Fingers and chips must stay out of the belt drive at the end of a slider. Your part encloses it.

Datum: the outer face and centre of a plate, 158 x 63 mm, whose outline the cover should continue. Four hexagon posts, 35 mm high with M3 threads in their ends, stand on the plate at (±72, ±11). Inside, a pulley housing of 48 x 52 mm is centred at x +43.5; its screw heads reach 36 mm off the plate. The belt runs from there to a second pulley at x -39 and stays within 23 mm.

The cover may reach 45 mm off the plate. The slider, 4.7 kg, is sometimes set down on this end and should then stand flat. Indoor use; customers see this part, so it needs a tidy surface. The yearly number is 2,000.

It is a thin, closed cup, seen by the customer and needed 2,000 times a year. Milled from solid it would be a 1 kg block turned mostly to chips, so I have it die-cast in A380, tumbled and painted.

The walls are 2.2 mm at the rim, with 0.8° of draft outside and 1.5° inside so that it leaves the die. At 40 mm deep, its floor clears the tallest screw heads by 1.8 mm. Two ribs stiffen the floor where it is widest and empty, away from the housing.

The posts end 5 mm short of the outer face. A boss of 11 mm rises to each, so tightening a screw clamps metal on metal and doesn't bend the floor. The heads lie in recesses 3 mm deep, and the slider stands flat on the face. Recesses and holes are cored with draft, so nothing has to be drilled afterwards.

The part in build123d (millimetres):

```python
"""Pulley cover.

The brief's datum, the centre of the plate's outer face, is at (-43.5, 32, 40) here. The cover's rim lies on
the plate at z = 40, and its outer face is z = 0, so that "off the plate" is toward -z.
"""

from build123d import *

CASE_LENGTH = 40
BASE_WIDTH = 71
AXIS_Y = 32  # y of the plate's centre, and so of the cover's
CLEAR = {2: 2.2, 3: 3.4, 4: 4.5}  # ISO 273 medium; fine for M2
OUTER_DRAFT = 1
INNER_DRAFT = 2.5
RIB = 2
CAST_FILLET = 0.8
CASE_WIDTH, CASE_HEIGHT, CASE_R = 158, 63, 1.5
CASE_X = (BASE_WIDTH - CASE_WIDTH) / 2
CASE_WALL, CASE_DRAFT, CASE_RIB_HEIGHT, CASE_RIBS = 2.2, 0.8, 2, (-25, 5)
POST_LENGTH = 35
POST_BOSS_D = 11
POST_RECESS_D = 7
POST_RECESS = 3
POSTS = [(CASE_X + a * 72, AXIS_Y + b * 11) for a in (-1, 1) for b in (-1, 1)]


def pulley_cover_room():
    with BuildPart() as room:
        with BuildSketch(Plane.XY.offset(CASE_LENGTH)):
            with Locations((CASE_X, AXIS_Y)):
                RectangleRounded(CASE_WIDTH - 2 * CASE_WALL, CASE_HEIGHT - 2 * CASE_WALL, CASE_R + 0.5)
        extrude(amount=CASE_WALL - CASE_LENGTH, taper=OUTER_DRAFT * 1.5)
    return room.part


seat = CASE_LENGTH - POST_LENGTH
with BuildPart() as room:
    add(pulley_cover_room())
    # Ribs across the floor, and bosses under the posts
    with BuildSketch(Plane.XY.offset(CASE_WALL)):
        with Locations(*[(CASE_X + x, AXIS_Y) for x in CASE_RIBS]):
            Rectangle(RIB, CASE_HEIGHT)
    extrude(amount=CASE_RIB_HEIGHT, taper=2 * INNER_DRAFT, mode=Mode.SUBTRACT)
    with BuildSketch(Plane.XY.offset(CASE_WALL)):
        with Locations(*POSTS):
            Circle(POST_BOSS_D / 2)
    extrude(amount=seat - CASE_WALL, taper=2 * INNER_DRAFT, mode=Mode.SUBTRACT)
    fillet(room.edges().group_by(Axis.Z)[0], CAST_FILLET)
with BuildPart() as cover:
    with BuildSketch(Plane.XY.offset(CASE_LENGTH)):
        with Locations((CASE_X, AXIS_Y)):
            RectangleRounded(CASE_WIDTH, CASE_HEIGHT, CASE_R)
    extrude(amount=-CASE_LENGTH, taper=CASE_DRAFT)
    fillet(cover.edges().group_by(Axis.Z)[0], CAST_FILLET)
    add(room.part, mode=Mode.SUBTRACT)
    # The screws' heads are recessed, so that the unit stands flat
    with BuildSketch():
        with Locations(*POSTS):
            Circle(POST_RECESS_D / 2)
    extrude(amount=POST_RECESS, taper=2 * INNER_DRAFT, mode=Mode.SUBTRACT)
    with BuildSketch(Plane.XY.offset(POST_RECESS)):
        with Locations(*POSTS):
            Circle(CLEAR[3] / 2)
    extrude(amount=seat - POST_RECESS, taper=-2 * INNER_DRAFT, mode=Mode.SUBTRACT)

result = cover.part
```
